The extractor's terminal box needs a cover that an electrician can take off with one tool. The box is folded sheet steel, 185 x 280 mm outside, open at the front. Its rim is the datum for depth.

Four threaded M6 posts stand inside, flush with the rim, on a rectangle of 150 x 245 mm about the box's middle. Cable glands and a large plug socket sit on the box's sides. The socket's flange comes nearest to the front and starts 23.5 mm behind the rim.

Release agent and water are sprayed near by, so drips must not run in over the rim. A foamed seal will be laid inside the cover. The box holds 400 V terminals, so the cover must be earthed by a lead from the box. There is no load except rough handling. Yearly need: 40.

I fold a shallow tray from 1.5 mm DC01, laser-cut with four lips bent up. It goes over the box like a shoebox lid, so water running down the front drips off the lip and does not reach the rim.

Outside it is 191 x 286 mm. With 1.5 mm walls that leaves 1.5 mm of air round the box, enough for folded sheet to go on without force.

The lips are 18 mm deep overall and reach 14 mm behind the rim. That still leaves 9.5 mm to the socket's flange. They also stiffen the thin sheet, so it presses on the seal between the screws.

Four 6.6 mm holes on the 150 x 245 mm rectangle take M6 screws into the posts. The posts stop the sheet from being pulled in. Flush with the rim, they would also let it right down onto the rim, which leaves the foam no room. So I ask the posts' designer to make them 2.5 mm longer, for foam 5 mm high that is squeezed to half, and the cover is drawn for posts that stand that far out of the rim. The holes lie inside the seal, where water running down the front would get in past the screws, so each screw has a rubber-faced sealing washer under its head. Small reliefs at the corners let all four lips bend freely. Left open, they would give water a way to the rim, 3 x 3 mm at each corner, so they are TIG welded shut after folding, before the cover is painted and the foam is laid. The model shows the sheet as folded, without these welds.

An M6 earthing stud for the lead from the box is welded to the inside, at x = 30, y = 30 in the model. It is a bought part and not drawn here; its contact face stays free of paint.

The model, in FreeCAD:

```python
"""Terminal lid, lying on its front: z = 0 is its outer face, the box's rim lies at z = 4, and the lips point up, toward the back of the box."""

import math

import FreeCAD as App
import Part
from FreeCAD import Vector

CLEAR = {3: 3.4, 4: 4.5, 5: 5.5, 6: 6.6, 8: 9, 10: 11, 12: 13.5, 16: 18}  # ISO 273, medium; for M16 that would be 17.5
BOX = (185, 280, 105)
BOX_T = 1.5
BOX_R = 1.5
LID_LIP, STANDOFF_GRID = 18, (150, 245)


def grid(dx, dy, centre=(0, 0)):
    return [(centre[0] + i * dx / 2, centre[1] + j * dy / 2) for i, j in ((-1, -1), (1, -1), (1, 1), (-1, 1))]


def drilled(d, depth, top):
    return Part.makeCylinder(d / 2, depth, top - Vector(0, 0, depth))


def channel(across, height, length, t, r):
    """A sheet with two sides bent up, running along y."""
    bend = r + t
    w = across / 2
    y = -length / 2

    def line(x1, z1, x2, z2):
        return Part.LineSegment(Vector(x1, y, z1), Vector(x2, y, z2)).toShape()

    def corner(side, radius, start, end):
        points = [
            Vector(side * (w - bend + radius * math.cos(a)), y, bend - radius * math.sin(a))
            for a in (math.radians(start), math.radians(45), math.radians(end))
        ]
        return Part.Arc(*points).toShape()

    section = Part.Wire([
        line(-w, height, -w, bend),
        corner(-1, bend, 0, 90),
        line(-w + bend, 0, w - bend, 0),
        corner(1, bend, 90, 0),
        line(w, bend, w, height),
        line(w, height, w - t, height),
        line(w - t, height, w - t, bend),
        corner(1, r, 0, 90),
        line(w - bend, t, -w + bend, t),
        corner(-1, r, 90, 0),
        line(-w + t, bend, -w + t, height),
        line(-w + t, height, -w, height),
    ])
    return Part.Face(section).extrude(Vector(0, length, 0))


def tray(size, t, r):
    """A sheet with four sides bent up and a relief at each corner."""
    bend = r + t
    sides = channel(size[0], size[2], size[1] - 2 * bend, t, r)
    ends = channel(size[1], size[2], size[0] - 2 * bend, t, r)
    ends.rotate(Vector(0, 0, 0), Vector(0, 0, 1), 90)
    return sides.fuse(ends).removeSplitter()


# The reliefs at its corners are welded shut after folding, and the seal is foamed in
grown = 2 * (BOX_T + BOX_R)
lid = tray((BOX[0] + grown, BOX[1] + grown, LID_LIP), BOX_T, BOX_R)
lid = lid.cut([drilled(CLEAR[6], BOX_T, Vector(x, y, BOX_T)) for x, y in grid(*STANDOFF_GRID)])

result = lid
Part.show(result)
```
